In the nose of a target aircraft, 23 kg of electronics hang on an upright plate, 8 mm thick and 270 mm tall, that is fixed only at its rear end. Its free front edge, centred on the body's axis, needs steadying in any direction against the round nose shell, with up to 650 N at 5 g. The shell's inside radius is 142.2 mm at that edge and shrinks by 0.9 mm over the next 8 mm forward; the shell is drawn off forwards for service, and 60 aircraft are built a year.

The plate's front edge has to lean on the shell without being fastened to it, or the shell couldn't slide off. A flat ring with a bar across it does this: the rack's edge is welded along the 35 mm wide upright bar, and the rim faces the shell all round.

The outside radius is 140.5 mm. That leaves about 0.8 mm at the narrower front face, enough to slide and little enough to limit the rack's sway.

The ring is laser-cut from the same 8 mm 5052-H32 as the rack, with a rim 35 mm wide. Squeezed across its diameter by 650 N, it bends with 0.318 × 650 × 123 mm = 25 N m. On a section of 8 × 35 mm that is 16 MPa, so the middle can stay open on both sides of the bar.

CAD program (CadQuery, mm):

```python
"""Rack former. Steadies the rack's front end in the nose shell.

The origin is the tip of the nose, on the body's axis, with z up. A station is a distance behind it (y = -station).
"""

import cadquery as cq

PLATE = 8  # thickness of the former and of the rack
RACK_FRONT = 540
RACK_HEIGHT = 270
FORMER_R = 140.5
FORMER_RIM = 35


def across(station):
    """The workplane square to the body at a station; its normal points aft."""
    return cq.Workplane("XZ").workplane(offset=station)


rim = (
    across(RACK_FRONT - PLATE)
    .circle(FORMER_R)
    .circle(FORMER_R - FORMER_RIM)
    .extrude(PLATE)
)
bar = across(RACK_FRONT - PLATE).rect(FORMER_RIM, RACK_HEIGHT).extrude(PLATE)
former = rim.union(bar)

result = former
```
